The front edge of the robot's lid gets scraped by whatever the arm drags over it, and it is soft painted aluminium. Give it a guard.

Datum: the middle of the lid's front edge, on its top face. The lid is 2 mm sheet and 438 mm wide. It is flat on both sides, but between 142 mm left and right of the middle it dips into a trough 22 mm deep, open at the front, through which rain must still run off. Two 5.5 mm holes lie 25 mm behind the edge, 175 mm left and right, and can be reached from below. A camera sits 29 mm below the top face, just ahead of the edge.

There is no steady load, only scuffs and knocks. 12 a year.

The guard has to take scraping without paint to lose, so it is bare 304 stainless, 2 mm thick, laser-cut, folded once and brushed.

It is an angle 400 mm long. The flat leg reaches from 37 mm behind the lid's edge to 10 mm ahead of it, and takes the two screws on the lid's flat sides. Between them it bridges the trough.

The front leg hangs 22 mm below the lid's top face. That hides the lid's edge and just covers the open end of the trough, though not the 2 mm sheet of its floor, and leaves 7 mm to the camera. The guard ends 19 mm short of each side of the lid, and there the paint can still be scraped. To guard the whole edge the angle must be 438 mm long, 219 mm to each side of the middle, with its holes where they are. It stands 8 mm ahead of the edge, so rain from the trough drops through the gap, and a knock bends the guard before it reaches the lid.

The bend has an inside radius of 2 mm, equal to the sheet.

CAD program (build123d, mm):

```python
"""Nose guard. x runs forward from the lid's rear edge, 222 behind the brief's datum; z = 0 is the lid's top face."""

import math
from build123d import *

UP = (0, 0, 1)
CLEAR = {3: 3.4, 4: 4.5, 5: 5.5, 6: 6.6, 8: 9, 10: 11}
FRONT_LID_L = 222
GUARD_SCREWS = [(197, -175), (197, 175)]


def level(points, z):
    return [(p[0], p[1], z) for p in points]


def facing(point, out, across=None):
    return Location(Plane(origin=point, x_dir=across, z_dir=out))


def outline(points, plane=Plane.XY, chamfers=False):
    """A closed outline. A third number is the corner's radius, or its chamfer."""
    corners = []
    for before, p, after in zip(points[-1:] + points[:-1], points, points[1:] + points[:1]):
        here, size = Vector(p[:2]), p[2] if len(p) > 2 else 0
        a, b = (Vector(before[:2]) - here).normalized(), (Vector(after[:2]) - here).normalized()
        half = math.radians(a.get_angle(b)) / 2
        back = size if chamfers else size / math.tan(half)
        crest = here + (a + b).normalized() * (size / math.sin(half) - size) if size and not chamfers else None
        corners.append((here + a * back, crest, here + b * back))
    with BuildSketch(plane) as sketch:
        with BuildLine():
            for (start, crest, end), following in zip(corners, corners[1:] + corners[:1]):
                if crest is not None:
                    ThreePointArc(start, crest, end)
                elif (end - start).length > 1e-6:
                    Line(start, end)
                if (following[0] - end).length > 1e-6:
                    Line(end, following[0])
        make_face()
    return sketch.sketch


def strip(points, thickness, radius, plane=Plane.XY):
    """The section of bent sheet, which lies to the left of the points; radius is inside each bend."""
    path = [Vector(p) for p in points]
    ways = [(b - a).normalized() for a, b in zip(path, path[1:])]
    near, far = [], []
    for p, a, b in zip(path, ways[:1] + ways, ways + ways[-1:]):
        bend = a.cross(b).Z
        q = p + Vector(-a.Y - b.Y, a.X + b.X) * (thickness / (1 + a.dot(b)))
        radii = (0, 0) if abs(bend) < 1e-9 else (radius + thickness, radius) if bend > 0 else (radius, radius + thickness)
        near.append((p.X, p.Y, radii[0]))
        far.append((q.X, q.Y, radii[1]))
    return outline(near + far[::-1], plane)


def holes(points, d, depth, out=UP):
    """Holes whose mouths lie at the points and open toward out."""
    with Locations(*(facing(p, out) for p in points)):
        Cylinder(d / 2, depth, align=(Align.CENTER, Align.CENTER, Align.MAX), mode=Mode.SUBTRACT)


end = FRONT_LID_L + 8
with BuildPart() as guard:
    extrude(strip([(end - 45, 0), (end, 0), (end, -22)], 2, 2, Plane.XZ), 200, both=True)
    holes(level(GUARD_SCREWS, 2), CLEAR[5], 2)

result = guard.part
```
